This piece joins a robot's forearm to its elbow pivot and to the rod that tilts it. 200 a year.

Origin on the elbow axis; X rearward, Y up, Z along the axis.
- Elbow pin: Ø90 seat, Ø140 head bearing at Z −38, eight M10 on Ø116.
- Rod pin at (263, 42): Ø52 seat, head from −Z, six M8 on Ø68.
- Forearm plate at X −275. M12 at (Z, Y) 38/67, 38/133, −6/67, −6/133, −83/45, −83/166; M10 at −80/146; Ø10 pins at −38/45, −38/155.
- Lower arm below Z −72; rod above Z −26.5 at its eye, and above Z −18 where it passes over the elbow pin's head, whose top is at Z −22.
- Two buffers, Ø80 × 50, M12 stud, centred at Z −120. They touch the lower arm at (−171, 24), pushing toward 104° from X, and at (151, −42), toward 58°; 70 kN each.
- Peak rod force 59 kN at Z 3, 25° off the line of the pins.
- M6 cable clamp at (84, 102).

The gap between lower arm and rod leaves room for a flat body only: 36 mm thick, 38 mm at its bosses, with 6 mm and 1.5 mm to spare. Everything else branches off it, so it is one casting, in ductile iron because the buffers strike it.

The rod pulls 50 mm beside the body's middle, so its 53 kN along the lever bend the plate sideways: 53,000 × 50 / (135 × 36²/6) = 91 MPa, and about 110 in all.

A 28 mm flange reaches both ways along Z to take the forearm's screws. Six M12 at about 60 kN each, on average 105 mm above its lower edge, hold 38 kN m.

The buffers stand on posts beside the lower arm. The front post is 52 × 88 mm; 70 kN at 54 mm from the body bends it to about 95 MPa. A rib joins the two posts, and their roots have 10 mm radii. The elbow pin's head is sunk 10 mm, so the rod can pass over it.

The part in FreeCAD (millimetres):

```python
"""Elbow housing."""

import math

import FreeCAD as App
import Part
from FreeCAD import Vector

LOWER_ARM, ARM_SLOPE = 900, 39  # shoulder to elbow, and its angle above level
RISE, PITCH = 100, 20  # elbow to the forearm's axis, and that axis above level
LEVER, LEVER_DIP = 266, 11  # crank and elbow lever, and their angle below level
DRAFT, STOCK, EDGE = 1.2, 3, 0.5  # sand castings; lead-in chamfers and broken edges
THREAD = {6: 1, 8: 1.25, 10: 1.5, 12: 1.75}
CLEAR = {10: 11, 12: 13.5}
LEAN = math.tan(math.radians(DRAFT))
X, Z = Vector(1, 0, 0), Vector(0, 0, 1)


def polar(r, angle, at=(0, 0)):
    return at[0] + r * math.cos(math.radians(angle)), at[1] + r * math.sin(math.radians(angle))


def circle_of(pcd, count, start=0, at=(0, 0)):
    return [polar(pcd / 2, start + 360 * k / count, at) for k in range(count)]


def mirrored(*points):
    """The points and their images about the x axis."""
    return [(x, side * y) for x, y in points for side in (1, -1)]


ARM_EDGES, ARM_KNEE, ARM_NECK = (-44, 138), 700, 68  # back and front edge from the line of the pins, where the front turns in, and both edges at the eye
HOUSING_CLIP = (84, 102)
PIN_SEAT = 52
PIN_BOSS = 92
LEVER_AT = polar(LEVER, PITCH - LEVER_DIP)
PIN_SCREWS = circle_of(68, 6, at=LEVER_AT)
ELBOW_SCREWS = circle_of(116, 8)
ELBOW_SEAL = 90
ELBOW_HEAD = 140
ELBOW_HEAD_Z = -38
ELBOW_BOSS = 160
HOUSING_Z, HOUSING_ROOT, HOUSING_PARTING = (-66, -28), 100, -47
ELBOW_RANGE = (-25, 88)
OVERRUN = 1
ELBOW_BUFFER = (80, 50, 12)
ELBOW_BUFFER_Z = -120
STOP_REACHES, POST_END, POST_ROOT = (130, 150), -162, 10  # how far down the lower arm's front and back the elbow's buffers meet it
POST_BACKS = [[(52, -44), (52, 44)], [(27, -44), (34, -20), (62, 6), (62, 66)]]  # from their faces; the rear post goes round the rod pin's head
POST_RIB, POST_RIB_END = [(-170, 96, 8), (60, 96, 60), (176, 26, 8), (190, 52, 8), (68, 124, 60), (-170, 124, 8)], -108  # it joins the posts, over the lower arm's eye
ROOT = 275  # the elbow to the forearm's plate
THROUGH_SCREWS = [(80, 46)]
ROOT_FLANGE, ROOT_TONGUE, ROOT_EAR, ROOT_RIB = 28, (-55, 50), (104, -69, 80), 20  # thickness; reach and half width; reach and edges; the rib behind the tongue
ROOT_SCREWS, ROOT_DOWELS = [*mirrored((-38, 33), (6, 33)), (83, 66), (83, -55)], [(38, y) for y in (-55, 55)]
FLANGE_BACK = ROOT_FLANGE - ROOT


def outline(points, z, inset=0):
    """An anticlockwise polygon as a wire at z, moved in by inset; a third number rounds that corner."""
    corners = []
    for k, p in enumerate(points):
        before, after = points[k - 1], points[(k + 1) % len(points)]
        a = Vector(p[0] - before[0], p[1] - before[1], 0).normalize()
        b = Vector(after[0] - p[0], after[1] - p[1], 0).normalize()
        half = math.atan2(a.x * b.y - a.y * b.x, a.dot(b)) / 2
        inward = Vector(-a.y - b.y, a.x + b.x, 0).normalize()
        tip = Vector(p[0], p[1], z) + inward * (inset / math.cos(half))
        size = p[2] if len(p) > 2 else 0
        if size:
            side = 1 if half > 0 else -1
            r = size - side * inset
            reach = r * math.tan(abs(half))
            middle = tip + inward * (side * (r / math.cos(half) - r))
            corners.append((tip - a * reach, middle, tip + b * reach))
        else:
            corners.append((tip,))
    edges = []
    for corner, following in zip(corners, corners[1:] + corners[:1]):
        if len(corner) == 3:
            edges.append(Part.Arc(*corner).toShape())
        edges.append(Part.LineSegment(corner[-1], following[0]).toShape())
    return Part.Wire(edges)


def oblong(x0, x1, y0, y1, radius):
    return [(x0, y0, radius), (x1, y0, radius), (x1, y1, radius), (x0, y1, radius)]


def drafted(points, z0, parting, z1, radius=0):
    """An outline that narrows both ways from the parting, with rounded edges at its ends."""
    halves = []
    for end in (z0, z1):
        if end != parting:
            half = Part.makeLoft([outline(points, parting), outline(points, end, abs(end - parting) * LEAN)], True, True)
            if radius:
                half = half.makeFillet(radius, [e for e in half.Edges if all(abs(v.Z - end) < 1e-5 for v in e.Vertexes)])
            halves.append(half)
    return halves[0] if len(halves) == 1 else halves[0].fuse(halves[1]).removeSplitter()


def boss(d, z0, parting, z1, at=(0, 0)):
    """A round boss that narrows both ways from the parting."""
    lower = Part.makeCone(d / 2 - (parting - z0) * LEAN, d / 2, parting - z0, Vector(*at, z0))
    upper = Part.makeCone(d / 2, d / 2 - (z1 - parting) * LEAN, z1 - parting, Vector(*at, parting))
    return lower.fuse(upper)


def barrel(d, z0, z1, at=(0, 0)):
    return Part.makeCylinder(d / 2, z1 - z0, Vector(*at, z0))


def tapped(d, depth, top, into):
    """A threaded hole, and the drill that goes before its tap."""
    pilot = {8: 6.8, 12: 10.2}.get(d, d - THREAD[d])
    return [Part.makeCylinder(d / 2, depth + 1, top - into, into),
            Part.makeCylinder(pilot / 2, depth + 2 * THREAD[d], top, into)]


def face_at(part, level, axis=Z):
    """The widest flat face at this level."""
    flat = [f for f in part.Faces if isinstance(f.Surface, Part.Plane)
            and abs(f.Surface.Axis.dot(axis)) > 1 - 1e-6 and abs(f.CenterOfMass.dot(axis) - level) < 0.01]
    return max(flat, key=lambda f: f.OuterWire.Length)


def elbow_post(elbow, x, y, normal):
    """Where a post's face stands, if its buffer meets the lower arm's edge at (x, y) from the elbow; its x points away from the arm."""
    arm = App.Placement(Vector(0, 0, 0), App.Rotation(Z, ARM_SLOPE + PITCH + elbow))
    contact = App.Placement(Vector(x, y, 0), App.Rotation(Z, normal))
    return arm * contact * App.Placement(Vector(ELBOW_BUFFER[1], 0, 0), App.Rotation())


KNEE_SLOPE = (ARM_EDGES[1] - ARM_NECK) / (LOWER_ARM - ARM_KNEE)
ELBOW_POSTS = [elbow_post(ELBOW_RANGE[0] - OVERRUN, -STOP_REACHES[0], ARM_NECK + KNEE_SLOPE * STOP_REACHES[0], 90 - math.degrees(math.atan(KNEE_SLOPE))),
               elbow_post(ELBOW_RANGE[1] + OVERRUN, -STOP_REACHES[1], ARM_EDGES[0], -90)]
POST_LEAN = (HOUSING_PARTING - ELBOW_BUFFER_Z) * LEAN


def buffer_post(back):
    """A post on its foot, with a radius round its root."""
    (_, y0), (thick, y1), sole, rim = back[0], back[-1], HOUSING_Z[0] - 2, POST_ROOT + 2
    foot = drafted(oblong(-rim, thick + rim, y0 - rim, y1 + rim, 16), sole, HOUSING_PARTING, HOUSING_Z[1] - 4)
    shaft = [(x, y, 8) for x, y in [(-POST_LEAN, y0), *back, (-POST_LEAN, y1)]]
    column = foot.fuse(drafted(shaft, POST_END, HOUSING_PARTING, HOUSING_PARTING)).removeSplitter()
    face = face_at(column, sole)
    root = [e for w in face.Wires if not w.isSame(face.OuterWire) for e in w.Edges]
    return column.makeFillet(POST_ROOT, root)


def elbow_housing_blank():
    far, near = HOUSING_Z
    root, back, parting, (px, py) = -ROOT - STOCK - 1, FLANGE_BACK + STOCK + 1, HOUSING_PARTING, LEVER_AT
    low, high = RISE - HOUSING_ROOT, RISE + HOUSING_ROOT
    side = [(root - 30, low), (-130, low, 80), (-60, -50, 60), (30, -72, 60), (170, -20, 200), (px + 56, py - 56, 46),
            (px + 56, py + 56, 46), (100, 140, 200), (0, 190, 70), (-150, high, 200), (root - 30, high)]

    rib = drafted(oblong(root, -20, RISE - ROOT_RIB / 2, RISE + ROOT_RIB / 2, 0), parting, parting, -ROOT_TONGUE[0] - 4)
    slope = [Vector(back, 0, -ROOT_TONGUE[0] - 2), Vector(-20, 0, near - 8), Vector(-20, 0, 80), Vector(back, 0, 80)]
    rib = rib.cut(Part.Face(Part.makePolygon(slope + slope[:1])).extrude(Vector(0, 2 * RISE, 0)))

    blank = drafted(side, far + 1, parting, near - 1, radius=8)
    pieces = [
        drafted(oblong(root - 36, root + 44, low - 3, high + 3, 10), far - 1, parting, -18, radius=4),
        drafted(oblong(root - 20, back, RISE - ROOT_TONGUE[1], RISE + ROOT_TONGUE[1], 4), parting, parting, -ROOT_TONGUE[0]),
        drafted(oblong(root - 20, back, RISE + ROOT_EAR[1], RISE + ROOT_EAR[2], 4), -ROOT_EAR[0], parting, parting),
        rib,
        *(buffer_post(shape).transformed(place.toMatrix()) for place, shape in zip(ELBOW_POSTS, POST_BACKS)),
        drafted(POST_RIB, POST_RIB_END, parting, parting, radius=4),
        boss(ELBOW_BOSS, far - STOCK, parting, near + STOCK),
        boss(PIN_BOSS, far - STOCK, parting, near + STOCK, LEVER_AT),
    ]
    for piece in pieces:
        blank = blank.fuse(piece).removeSplitter()
    return blank


def screw_seat(y0, y1, z0, z1):
    """A strip of the flange's back."""
    strip = oblong(FLANGE_BACK, FLANGE_BACK + 26, RISE + y0, RISE + y1, 10)
    return Part.Face(outline(strip, z0)).extrude(Vector(0, 0, z1 - z0))


def root_hole(d, depth, at):
    """A hole into the flange's face; at: down from the elbow's level, and across from the forearm's axis."""
    return Part.makeCylinder(d / 2, depth + 1, Vector(-ROOT - 1, RISE + at[1], -at[0]), X)


far, near = HOUSING_Z
cuts = [
    Part.makeBox(100, 400, 300, Vector(-ROOT - 100, -100, -150)),
    # from under
    barrel(ELBOW_BOSS + 6, far - STOCK - 1, far),
    barrel(PIN_BOSS + 6, far - STOCK - 1, far, LEVER_AT),
    barrel(PIN_SEAT, far - 1, near + STOCK + 1, LEVER_AT),
    Part.makeCone(PIN_SEAT / 2 + EDGE, PIN_SEAT / 2, EDGE, Vector(*LEVER_AT, far)),
]
for x, y in PIN_SCREWS:
    cuts += tapped(8, 18, Vector(x, y, far), Z)
cuts += [screw_seat(y0, y1, -ROOT_EAR[0] - 1, -70) for y0, y1 in ((ROOT_EAR[1] - 24, -35), (27, ROOT_EAR[2] + 24))]

# from the top
cuts += [
    barrel(ELBOW_HEAD + 2, ELBOW_HEAD_Z, near + STOCK + 1),
    barrel(ELBOW_SEAL, far - 1, ELBOW_HEAD_Z + 1),
    Part.makeCone(ELBOW_SEAL / 2, ELBOW_SEAL / 2 + EDGE, EDGE, Vector(0, 0, ELBOW_HEAD_Z - EDGE)),
    barrel(PIN_BOSS + 6, near, near + STOCK + 1, LEVER_AT),
]
cuts += [screw_seat(y0, y1, -17, 1 - ROOT_TONGUE[0]) for y0, y1 in ((-74, -12), (12, 74))]
cuts += [barrel(10, far - 1, ELBOW_HEAD_Z + 1, at) for at in ELBOW_SCREWS]
cuts += tapped(6, 14, Vector(*HOUSING_CLIP, near - 1), -Z)

# into the forearm's end
cuts += [root_hole(CLEAR[12], ROOT_FLANGE + 1, at) for at in ROOT_SCREWS]
cuts += [root_hole(CLEAR[10], ROOT_FLANGE + 1, at) for at in THROUGH_SCREWS]
cuts += [root_hole(10, 14, at) for at in ROOT_DOWELS]

# the buffers' threads, square to the posts' drafted faces
into = Vector(math.cos(math.radians(DRAFT)), 0, math.sin(math.radians(DRAFT)))
for place in ELBOW_POSTS:
    cuts += [hole.transformed(place.toMatrix()) for hole in tapped(ELBOW_BUFFER[2], 21, Vector(0, 0, ELBOW_BUFFER_Z), into)]

housing = elbow_housing_blank()
for tool in cuts:
    housing = housing.cut(tool)
housing = housing.removeSplitter()

housing = housing.makeChamfer(EDGE, face_at(housing, -ROOT, X).OuterWire.Edges)
ear = face_at(housing, -ROOT_EAR[0])
housing = housing.makeChamfer(EDGE, [e for e in ear.Edges if e.CenterOfMass.x > FLANGE_BACK - 1])  # along the screws' seats

result = housing
Part.show(result)
```
